Design the link between a valve handle and the gear hub that turns it. The handle rises 7.6 mm as it opens; the hub doesn't. As the seat wears, the handle can shut up to 2.5 lower.

Datum: the stem's axis and the handle's flat top, valve shut. The top is an oval, 22 long on the flat, then falling 14° to both ends. It is 25.1 wide, with sides of 32.1 radius that spread by 10° a side going down. The handle has two 3.9 holes for 4 mm dowels, 25 apart on its long axis. The stem's end, 8.5 below, has an M4 thread 13.5 deep, by which handle and link are drawn down.

The hub's foot is at 19.3. Its socket is 23.6 in diameter up to 33.8, with two opposite slots 4.1 wide, parallel from 19.9 to 32.3 and reaching 15.1 from the axis. Fixed rods leave a radius of 29 free.

Torque is 1.2 N m at up to 61 rpm, without grease, in a splashed cabinet at 0 to 70 °C. The valve carries HF, HCl and H2SO4. 3,000 a year.

The link has to turn the handle and slide in the hub at once, so it is a disc with a spigot. Steel dowels take the torque at both ends: 1.2 N m over 25 mm is 48 N on each handle pin, little enough for acetal. Acetal turns and mills cleanly, though strong acid would attack it, and a mould isn't needed for so simple a shape. The valve carries such acids, so a link that a leak or splash of them has reached must be replaced before the valve is used again.

The 48.5 mm disc has an oval pocket, 2.4 deep, that centres on the handle's crown. The pocket's ends are of 7.5 radius. Ends of 9 would foul the crown's four corners and hold the link 0.2 off the flat top, and ends of 8 would clear them by only 0.04. At 7.5 the corners have 0.1, as the sides have, and 1.0 of wall is left at the ends. The 23.3 spigot runs in the socket with 0.15 a side. Its two 4 mm cross pins sit 22.1 above the handle's top, so they span 20.1 to 24.1 shut and reach 31.7 open, inside the parallel slots at both ends. With the seat worn by the full 2.5, their axes shut at 19.6, 0.3 below the parallel part, and their upper halves still drive. Open, the disc stays 1.1 below the hub.

All four pin holes are 3.9, for a press fit, and blind, so each pin bottoms at its right depth. A 7.5 well down the spigot takes the M4 screw's head.

The model, in OpenSCAD:

```openscad
// Coupling. z = 0 is the disc's underside, 2.4 below the handle's flat top.

$fn = 192;

HANDLE_L = 50.8;
HANDLE_W = 28;
HANDLE_END_R = 6;
HANDLE_H = 22.5;
CREASE_Z = 14.3;
BAND_DRAFT = 10;
SIDE_R = (pow(HANDLE_L / 2 - HANDLE_END_R, 2) + pow(HANDLE_W / 2, 2) - pow(HANDLE_END_R, 2)) / (HANDLE_W - 2 * HANDLE_END_R);
SIDE_Y = SIDE_R - HANDLE_W / 2;
DISC_D = 48.5;
DISC_H = 13;
SPIGOT_D = 23.3;
COUPLING_H = 28;
POCKET_H = 2.4;
POCKET_END_R = 7.5;  // clears the corners of the handle's crown by 0.1
WELL_D = 7.5;
WELL_Z = 5.5;
SCREW_HOLE = 4.5;
POCKET_R = SIDE_R - (HANDLE_H - POCKET_H - CREASE_Z) * tan(BAND_DRAFT) + 0.1;
DOG_HOLE = 3.9;
DOG_L = 8;
DOG_IN = 6;
DOG_Z = COUPLING_H - 3.5;
PEG_AT = 12.5;
PEG_IN = 7;
PEGS = [[PEG_AT, 0], [-PEG_AT, 0]];
eps = 0.01;

// A round body from its outline of [diameter, z].
module revolved(outline) {
    rotate_extrude()
        polygon([for (p = outline) [p[0] / 2, p[1]]]);
}

// Four tangent arcs; the long ones share their centres with the handle's sides.
module oval(side_r, end_r) {
    offset(r = end_r)
        intersection() {
            translate([0, SIDE_Y]) circle(side_r - end_r, $fn = 360);
            translate([0, -SIDE_Y]) circle(side_r - end_r, $fn = 360);
        }
}

coupling_outline = [
    [DISC_D - 1, 0],
    [DISC_D, 0.5],
    [DISC_D, DISC_H - 0.5],
    [DISC_D - 1, DISC_H],
    [SPIGOT_D, DISC_H],
    [SPIGOT_D, COUPLING_H - 0.8],
    [SPIGOT_D - 1.6, COUPLING_H]
];

module coupling() {
    difference() {
        revolved(concat(
            [[SCREW_HOLE, 0]],
            coupling_outline,
            [[WELL_D, COUPLING_H], [WELL_D, WELL_Z], [SCREW_HOLE, WELL_Z]]
        ));

        translate([0, 0, -eps])
            linear_extrude(POCKET_H + eps)
                oval(POCKET_R, POCKET_END_R);

        // all four pins bottom in blind holes
        for (a = [90, -90])
            translate([0, 0, DOG_Z])
                rotate([0, a, 0])
                    translate([0, 0, SPIGOT_D / 2 - DOG_IN])
                        cylinder(d = DOG_HOLE, h = DOG_L);

        for (p = PEGS)
            translate([p[0], p[1], -eps])
                cylinder(d = DOG_HOLE, h = POCKET_H + PEG_IN + eps);
    }
}

coupling();
```
